A small servo motor rolls a robot's forearm through a gear train, and this is the train's first gear. It must give a 5:1 step into a hardened wheel of 85 teeth, module 1 and 20° pressure angle, at 51 mm centre distance.

The datum is the end face of the motor's shaft. The shaft is 15 mm outside, with a 10 mm bore 20 mm deep, and a 2 mm cross hole 3.5 mm behind the face. The wheel's teeth lie 4 to 13 mm in front of it.

Peak torque is 2 Nm, reversing, at up to 3,000 rpm in semi-fluid grease. The gear must not work loose: without it, the motor's brake no longer holds the arm. 400 a year.

A 5:1 step into 85 teeth needs 17, which also suits the 51 mm centre distance. The root diameter is then 17 − 2.5 = 14.5 mm, smaller than the motor's 15 mm shaft, so the pinion cannot sit over it. It is made solid, with a shank that goes into the shaft's bore.

The shank is 18 mm long and ground to 10.02 mm, 0.02 mm over the bore. That grips at about 117 MPa, and pressing it home would put some 8 kN through the motor's bearings, so it is shrunk in: liquid nitrogen takes 0.02 mm off the shank, and warming the shaft's end to 80 °C opens the bore by 0.007 mm. A 13 mm collar stops on the shaft's face. A 2 mm cross hole lines up with the shaft's, so a spring pin holds the gear even if the fit slips.

The teeth run from 3 to 14 mm, 1 mm past the wheel on each side. Peak load is 2 / 0.0085 = 235 N, or about 235 / (9 × 0.3) = 87 MPa at the root. Case-hardened 16MnCr5 bears that and resists wear.

The model, in FreeCAD:

```python
"""Pinion 4."""

import math
import FreeCAD as App
import Part
from FreeCAD import Vector

EDGE = 0.5  # lead-in of seats and shaft ends
SNUG = 0.02  # a press fit's oversize in a bought motor's shaft, which is warmed while the shank is chilled
BACKLASH = 0.015


def polar(radius, angle):
    return Vector(radius * math.cos(math.radians(angle)), radius * math.sin(math.radians(angle)), 0)


def tip(teeth, module=1):
    return module * (teeth + 2)


MODULE = 1
PINION_TEETH = 17
HOUSING_FRONT = 118
SERVO_SHAFT = 15
MOTOR_PLATE_THICKNESS = 10
WHEEL_FACE, WHEEL_LEVEL = 9, 120
MOTOR_LEVEL = HOUSING_FRONT - MOTOR_PLATE_THICKNESS
PINION_SHANK, PINION_SEAT = 10, 8  # the shank goes into the motor's hollow shaft, which ends this far from the flange
PINION_PIN = -3.5  # a spring pin through shaft and shank


def turned(profile):
    """Revolves (radius, z) points about z."""
    # The profile stands at -x, where the seam falls into a tooth gap
    points = [Vector(-r, 0, z) for r, z in profile]
    face = Part.Face(Part.makePolygon(points + points[:1]))
    return face.revolve(Vector(0, 0, 0), Vector(0, 0, 1), 360)


def flank(module, teeth, backlash=BACKLASH):
    """(radius, half the tooth's angle) from the root to the tip of a 20 degree involute."""
    pitch, pressure = module * teeth / 2, math.radians(20)
    base, root, top = pitch * math.cos(pressure), pitch - 1.25 * module, pitch + module

    def involute(r):
        angle = math.acos(min(base / r, 1))
        return math.tan(angle) - angle

    half = (math.pi / 2 - backlash) / teeth + involute(pitch)
    return [(r, math.degrees(half - involute(r))) for r in (root, base, (base + top) / 2, top)]


def hobbed(teeth, start, end, module=MODULE):
    """The gaps of a spur gear; a tooth points along x."""
    side = [(r, 180 / teeth - a) for r, a in flank(module, teeth)]
    left, right = ([polar(r, way * a) for r, a in side] for way in (1, -1))
    outside, angle = side[-1][0] + module, side[-1][1]
    corners = [left[3], polar(outside, angle), polar(outside, -angle), right[3]]
    edges = [
        Part.Arc(left[1], left[2], left[3]).toShape(),
        *[Part.LineSegment(a, b).toShape() for a, b in zip(corners, corners[1:])],
        Part.Arc(right[3], right[2], right[1]).toShape(),
        Part.LineSegment(right[1], right[0]).toShape(),
        Part.LineSegment(right[0], left[0]).toShape(),
        Part.LineSegment(left[0], left[1]).toShape(),
    ]
    gap = Part.Face(Part.Wire(edges)).extrude(Vector(0, 0, end - start))
    gap.translate(Vector(0, 0, start))
    return [gap.rotated(Vector(0, 0, 0), Vector(0, 0, 1), (k + 0.5) * 360 / teeth) for k in range(teeth)]


bottom = -18
start = WHEEL_LEVEL - 1 - MOTOR_LEVEL - PINION_SEAT
end = start + WHEEL_FACE + 2
shank, collar, top = (PINION_SHANK + SNUG) / 2, 13 / 2, tip(PINION_TEETH, MODULE) / 2

piece = turned([
    (0, bottom),
    (shank - EDGE, bottom),
    (shank, bottom + EDGE),
    (shank, 0),
    (collar - EDGE, 0),
    (collar, EDGE),
    (collar, start),
    (top - EDGE, start),
    (top, start + EDGE),
    (top, end - EDGE),
    (top - EDGE, end),
    (0, end),
])
piece = piece.cut(hobbed(PINION_TEETH, start, end))
pin = Part.makeCylinder(1, SERVO_SHAFT, Vector(-SERVO_SHAFT / 2, 0, PINION_PIN), Vector(1, 0, 0))

result = piece.cut(pin)
Part.show(result)
```
